We need a cover for the cable bay of a kiosk substation. Behind it a 6 kV cable ends on surge arresters, which stay live until the network is switched off. It must therefore come off only with a tool, and it comes off seldom. One fitter handles it.

It lies on the front of a flat wall of 2 mm sheet and closes an opening 686 mm wide and 1506 mm high. Take the middle of the opening as datum. The wall has four pilot holes of 3.3 mm for 4.2 mm tapping screws, at 355 mm to either side and 500 mm above and below. The nearest bare live part is more than 250 mm behind the wall.

The bay stands behind closed outer doors, in air from -45 to +40 °C. Quantity: 120 a year, two per station.

The cover only has to keep people out of a bay that is rarely opened, so it is a flat plate without hinges or bends. It is laser-cut from 2 mm DC01 sheet and powder coated.

At 730 x 1550 mm it laps the opening by 22 mm on every side. The screws pass through that lap, 12 mm outside the opening and 10 mm inside the plate's edge. Their holes are 5 mm, which gives a 4.2 mm screw 0.4 mm of play each way for errors between the four pilot holes.

A plate of this size gives a little under a hand. With live parts more than 250 mm behind, that does no harm, and no stiffeners are needed. The mass is 0.73 x 1.55 x 0.002 x 7850 = 18 kg, which one fitter can lift off.

The part in FreeCAD (millimetres):

```python
"""Cable cell cover.

x = 0 is the middle of the opening, which lies at z = 900; y = 0 is the front of the wall, and -y points out of the bay.
"""

import FreeCAD as App
import Part
from FreeCAD import Vector

SKIN = 2
CELL_DOOR = {"box": (-340, 340, 150, 1650)}
COVER_LAP = 25
COVER_SCREWS = [(x, z) for x in (-355, 355) for z in (400, 1400)]
Y = Vector(0, 1, 0)


def holes(shape, d, centres, start, end):
    tools = [Part.makeCylinder(d / 2, end - start, Vector(x, start, z), Y) for x, z in centres]
    return shape.cut(tools)


x0, x1, z0, z1 = CELL_DOOR["box"]
part = Part.makeBox(
    x1 - x0 + 2 * COVER_LAP,
    SKIN,
    z1 - z0 + 2 * COVER_LAP,
    Vector(x0 - COVER_LAP, -SKIN, z0 - COVER_LAP),
)
corners = [e for e in part.Edges if abs(e.Length - SKIN) < 1e-6]
part = part.makeFillet(5, corners)
part = holes(part, 5, COVER_SCREWS, -SKIN, 0)

result = part
Part.show(result)
```
